Background: a valve handle is a sprung rod that slides across this part; this part turns the valve's stem. Heights are from the pipe's axis; depths run along the rod from the stem's axis, positive toward the knob.

- Stem: 9.45 mm square, from 35 to 46 mm high, with a 3.7 mm hole 2.2 mm deep at 42 mm, on the side away from the knob. The handle must not come off.
- Body rim below, at 34.5 mm.
- Fixed sleeve round this part: bore 23 mm, stainless 304, with a 6 mm hole for access at 42 mm, on the side away from the knob when the valve is open.
- Rod: 10 mm, at 58 mm high, with a 13.9 mm collar whose front face rests at -5.5 mm. It goes in collar last and must stop after 4 mm of pull.
- Spring round the rod: 12.4 mm across, 11 mm long at rest, pressing on the collar.
- 13 N m between rod and stem; greased, hosed daily, not in contact with product.
- 5,000 a year.

Running in a 304 sleeve with only grease, the hub is stainless 303, which galls less and cuts freely. It is turned from bar to 22.9 mm.

The rod's cavity is stepped and opens at the back. A 14 mm bore guides the collar and ends at -1.5 mm, which stops the pull at 4 mm. A 13 mm bore holds the spring, with its floor at 5.5 mm. From there a 10.1 mm hole guides the shank. Cutting these in one set-up keeps the two guides in line.

The 9.5 mm square socket is 11.5 mm deep and blind, so it is broached over a 9.8 mm pilot. About 170 mm³ of chips must go somewhere: an undercut 14 mm across and 2.5 mm wide lets them break off and gives them room.

A hole for an M5 thread at 42 mm takes a dog-point set screw, which reaches into the stem's hole and holds by shape as well as friction.

The part in CadQuery (millimetres):

```python
"""Hub. Stem along Z from the pipe's axis; the rod leaves toward -Y."""

from math import radians, tan
import cadquery as cq

LEAD_IN = 0.5
PLAY = 0.1
SQUARE = 9.5
SQUARE_FOOT = 35
DRIVE_LEAD = 1  # on the square and in its socket
HOUSING_BORE = 23
ROD_HEIGHT = 58
HUB_D = HOUSING_BORE - PLAY
HUB_TOP = 66.5
HUB_ROUND = 1
SOCKET_DEPTH = 11.5
PILOT_D, PILOT_DEPTH = 9.8, 13.5
UNDERCUT_D, UNDERCUT_WIDTH = 14, 2.5  # at the pilot's end, where the broach's chips break off
DRILL_POINT = 140
ROD_HOLE, ROD_SINK = 10.1, 12
COLLAR_BORE = 14
SPRING_BORE, SPRING_FLOOR = 13, 5.5  # with room for the coil, which grows as it is pressed
SET_HEIGHT = 42  # high on the square, where little of the torque is left
SET_D = 5
STROKE = 4
COLLAR_FACE = -5.5


def drill_cone(d):
    """Height of the cone that a drill leaves."""
    return d / 2 / tan(radians(DRILL_POINT / 2))


pilot = SQUARE_FOOT + PILOT_DEPTH
hub = (
    cq.Workplane("XZ")
    .moveTo(PILOT_D / 2 + DRIVE_LEAD, SQUARE_FOOT)
    .lineTo(HUB_D / 2 - LEAD_IN, SQUARE_FOOT)
    .lineTo(HUB_D / 2, SQUARE_FOOT + LEAD_IN)
    .lineTo(HUB_D / 2, HUB_TOP - HUB_ROUND)
    .tangentArcPoint((HUB_D / 2 - HUB_ROUND, HUB_TOP), relative=False)
    .lineTo(0, HUB_TOP)
    .lineTo(0, pilot + drill_cone(PILOT_D))
    .lineTo(PILOT_D / 2, pilot)
    .lineTo(UNDERCUT_D / 2, pilot)
    .lineTo(UNDERCUT_D / 2, pilot - UNDERCUT_WIDTH)
    .lineTo(PILOT_D / 2, pilot - UNDERCUT_WIDTH)
    .lineTo(PILOT_D / 2, SQUARE_FOOT + DRIVE_LEAD)
    .close()
    .revolve(360, (0, 0, 0), (0, 1, 0))
)

# Square socket for the stem
hub = hub.cut(
    cq.Workplane("XY", origin=(0, 0, SQUARE_FOOT))
    .box(SQUARE, SQUARE, SOCKET_DEPTH, centered=(True, True, False))
)

# Stepped cavity: the first step ends the collar's stroke, the second seats the spring
for d, floor in ((COLLAR_BORE, COLLAR_FACE + STROKE), (SPRING_BORE, SPRING_FLOOR)):
    hub = hub.cut(
        cq.Workplane("XZ", origin=(0, -floor, ROD_HEIGHT)).circle(d / 2).extrude(-HUB_D)
    )
hub = (
    hub.copyWorkplane(cq.Workplane("XZ", origin=(0, -HUB_D / 2, ROD_HEIGHT)))
    .cskHole(ROD_HOLE, ROD_SINK, 90, HUB_D)
)

# Thread for the set screw
hub = hub.cut(
    cq.Workplane("XZ", origin=(0, 0, SET_HEIGHT)).circle(SET_D / 2).extrude(-HUB_D)
)

result = hub
```
